- Couples a servo to the worm of a small pump, which must pull off along the axis while this part stays on the servo.
- Datum: the face on the servo's horn, on the axis; z toward the pump.
- Horn: 21 mm round, with a 6 mm spigot 0.8 mm high, and four 2.2 mm screws from behind on a 15 mm circle. Its M3 centre screw has a 5.7 mm head, standing from z = 0.8 to 2.5, and is driven from the pump's side with this part in place.
- Worm: ends in a hexagon 10 mm across flats, tip at z = 3.4.
- Pump: a ring that does not turn, 32 to 41 mm across, comes as near as z = 3.8. A clip 18.5 mm across turns at z = 9.1, and the housing, 68 mm across, starts at z = 11.
- Half a turn; 0.37 N m at work, 1 N m stalled.
- The zero position must be readable by eye.
- The base plate is 37.5 mm from the axis.
- Sea water. Six a year.

The pump's ring reaches almost to the horn, so the part is a dish: a 1.6 mm floor and rim round a central hub. The ring then stands 2.2 mm clear of the floor.

The hub is 22 mm across and 8.4 mm high, which keeps it 0.7 mm short of the clip. Its hexagonal socket has 0.15 mm of play a side and overlaps the worm by 5 mm, lead-in chamfers included. The worm slides in it, so no thrust reaches the servo, and the pump pulls straight off. About 5 mm of wall stands outside the hexagon's corners for the stall torque.

The centre screw goes in through the same socket, and its head stays 0.9 mm short of the worm.

The rim is 65 mm across and 10 mm wide. A groove across it points to the robot's front at zero. The housing is 3 mm wider and hides the groove from the pump's end, so it is read from in front and above, between servo and housing.

It is printed in PLA on the horn's face, with dish and socket open upward, so it needs no support.

CAD program (CadQuery, mm):

```python
"""Disc. It stays on the servo. The horn's centre screw is driven through its hexagon."""

import math
import cadquery as cq

FIT, SLIDE, LEAD_IN = 0.15, 0.3, 0.5  # a side, on printed pieces
SMALL_L = 6.5
SMALL_PILOT = 1.7
HORN_CIRCLE = 7.5
HORN_SPIGOT = 6
DISC_D = 65
DISC_T = 10
DRIVE_AF = 10
DISC_HUB, DISC_HUB_H, DISC_WALL = 22, 8.4, 1.6  # hollow toward the housing
MARK_W = 0.8  # the groove across the rim, at -x, which points to the robot's front at zero


def polar(radius, degrees):
    return radius * math.cos(math.radians(degrees)), radius * math.sin(math.radians(degrees))


HORN_SCREWS = [polar(HORN_CIRCLE, 45 + 90 * k) for k in range(4)]

hub = (
    cq.Workplane("XY")
    .workplane(offset=DISC_WALL)
    .circle(DISC_HUB / 2)
    .polygon(6, (DRIVE_AF + 2 * FIT) / math.cos(math.radians(30)))
    .extrude(DISC_HUB_H - DISC_WALL)
    .edges(">Z and %LINE")
    .chamfer(LEAD_IN)
)

mark = (
    cq.Workplane("XY")
    .rect(MARK_W, MARK_W)
    .extrude(DISC_T)
    .rotate((0, 0, 0), (0, 0, 1), 45)
    .translate((-DISC_D / 2, 0, 0))
)

disc = (
    cq.Workplane("XY")
    .circle(DISC_D / 2)
    .extrude(DISC_T)
    .edges("%CIRCLE")
    .chamfer(SLIDE)
    .cut(cq.Workplane("XY", origin=(0, 0, DISC_WALL)).circle(DISC_D / 2 - DISC_WALL).extrude(DISC_T))
    .union(hub)
    .faces("<Z")
    .workplane(origin=(0, 0, 0))
    .hole(HORN_SPIGOT + 2 * FIT)
    .pushPoints(HORN_SCREWS)
    .hole(SMALL_PILOT, SMALL_L)
    .cut(mark)
)

result = disc
```
